An eight-pole, 50 Hz induction motor of 2.2 kW at 700 rpm, splashed with oil inside a conveyor drum, needs the conductors of its rotor: they must start a loaded belt, which takes 29 N m, and shed their own heat. The core is 155 mm in diameter and 175 long, with 34 slots skewed by 10 degrees from end to end, each reaching from radius 53.4 to 76.2 mm, 3.2 mm wide at the foot and 5.8 at the top, and open to the surface by a 1.2 mm slit; the stator round it has 48 slots. Winding heads surround both ends at radius 79 mm, fixed parts stand 58 mm beyond the core's front face and 38 mm beyond the rear one, the rotor must be balanced, and 600 are needed a year.

Bars cannot be pushed into skewed slots that they must fill, so the cage is die-cast through the core. The skew of 10 degrees exceeds the stator's slot pitch of 7.5, so no bar faces one slot along its whole length, which smooths the torque.

The alloy decides the start. A380 has a higher resistance than pure aluminium; I estimate 37 N m with it and about half that with the pure metal, which would not move the belt. This is to be tested.

A ring at each end joins the bars. It carries 1 / (2 sin(180° x 4 / 34)) = 1.4 times a bar's current, and its 26.5 x 7 mm are about 1.8 times a bar's section. At 153 mm across, it stays below the core's ground surface.

The cage loses about 2,200 x 50 / 700 = 157 W. Twelve fins on each ring, 26 mm high, give that heat to the oil. Twelve pegs between them serve for balancing. Fins and pegs taper so that they leave the die.

The model, in build123d:

```python
"""Rotor cage."""

from math import acos, atan2, cos, degrees, radians, sin
from build123d import *

CORE_L = 175
STATOR_BORE = 156
AIR_GAP = 0.5
ROTOR_D = STATOR_BORE - 2 * AIR_GAP
ROTOR_BARS = 34
SKEW = 10
BAR_SLIT = 1.2
BAR_TOP, BAR_FOOT = (73.3, 2.9), (55, 1.6)  # centre and radius of the bar's two ends
CAGE_RING_D, CAGE_RING_BORE, CAGE_RING_W = 153, 100, 7  # a ring 9 wide would cast porous
FINS, FIN_R, FIN_W, FIN_T, FIN_L, FIN_FILLET, PEG_R, PEG_D, PEG_L = 12, 63, 22, 4, 26, 0.8, 65, 5.5, 17
UP = (Align.CENTER, Align.CENTER, Align.MIN)
OVER = Rot(180, 0, 0)  # turns a piece end for end


def polar(r, angle):
    return r * cos(radians(angle)), r * sin(radians(angle))


def outline(*corners, plane=Plane.XZ, zero=0):
    """A closed outline through (r, z) corners, with z counted from zero. A third number rounds the corner, or chamfers it if negative."""
    with BuildSketch(plane) as sketch:
        with BuildLine():
            Polyline(*[(c[0], c[1] - zero) for c in corners], close=True)
        make_face()
        for r, z, size in (c for c in corners if len(c) == 3):
            corner = sketch.vertices().sort_by_distance((r, z - zero, 0))[0]
            fillet(corner, size) if size > 0 else chamfer(corner, -size)
    return sketch.sketch


def wrapped(*circles, z=0):
    """The outline that a string takes round (centre, radius) circles, listed anticlockwise."""
    touches = []
    for (a, ra), (b, rb) in zip(circles, circles[1:] + circles[:1]):
        run = Vector(b) - Vector(a)
        out = Vector(polar(1, degrees(atan2(run.Y, run.X) - acos((ra - rb) / run.length))))
        touches.append((Vector(a) + out * ra, Vector(b) + out * rb))
    with BuildSketch(Plane.XY.offset(z)) as sketch:
        with BuildLine():
            for (start, end), (following, _) in zip(touches, touches[1:] + touches[:1]):
                Line(start, end)
                TangentArc(end, following, tangent=end - start)
        make_face()
    return sketch.sketch


def rotor_bar():
    """One skewed slot of the rotor, open to the air gap by a slit."""
    drop = wrapped(((BAR_FOOT[0], 0), BAR_FOOT[1]), ((BAR_TOP[0], 0), BAR_TOP[1]))
    with BuildSketch() as section:
        add(drop)
        with Locations((ROTOR_D / 2, 0)):
            Rectangle(ROTOR_D - 2 * BAR_TOP[0], BAR_SLIT)
    return Solid.extrude_linear_with_rotation(section.face(), (0, 0, 0), (0, 0, CORE_L), SKEW)


def cage_end():
    """A short-circuit ring with its fins and balancing pegs."""
    with BuildPart() as end:
        revolve(outline((CAGE_RING_BORE / 2, 0), (CAGE_RING_D / 2, 0), (CAGE_RING_D / 2 - 0.5, CAGE_RING_W, 1), (CAGE_RING_BORE / 2 + 0.5, CAGE_RING_W, 0.5)), Axis.Z)
        with BuildSketch(Plane.XY.offset(CAGE_RING_W)):
            with PolarLocations(FIN_R, FINS):
                RectangleRounded(FIN_W, FIN_T, 1.5)
            with PolarLocations(PEG_R, FINS, 180 / FINS):
                Circle(PEG_D / 2)
        fins, pegs = [f for f in end.pending_faces if len(f.edges()) > 1], [f for f in end.pending_faces if len(f.edges()) == 1]
        extrude(fins, FIN_L, taper=1.5)
        extrude(pegs, PEG_L, taper=2)
        face = end.faces().filter_by(Plane.XY).sort_by(Axis.Z)[1]
        fillet([edge for wire in face.inner_wires().sort_by(SortBy.LENGTH)[:-1] for edge in wire.edges()], FIN_FILLET)
    return end.part


skewed, end = rotor_bar(), cage_end()
with BuildPart() as bar:
    add(skewed)
    Cylinder(ROTOR_D / 2, CORE_L, rotation=(0, 0, 180), align=UP, mode=Mode.INTERSECT)
with BuildPart() as cage:
    add(OVER * end)
    with PolarLocations(0, ROTOR_BARS):
        add(bar.part)
    add(Pos(0, 0, CORE_L) * end)

result = cage.part
```
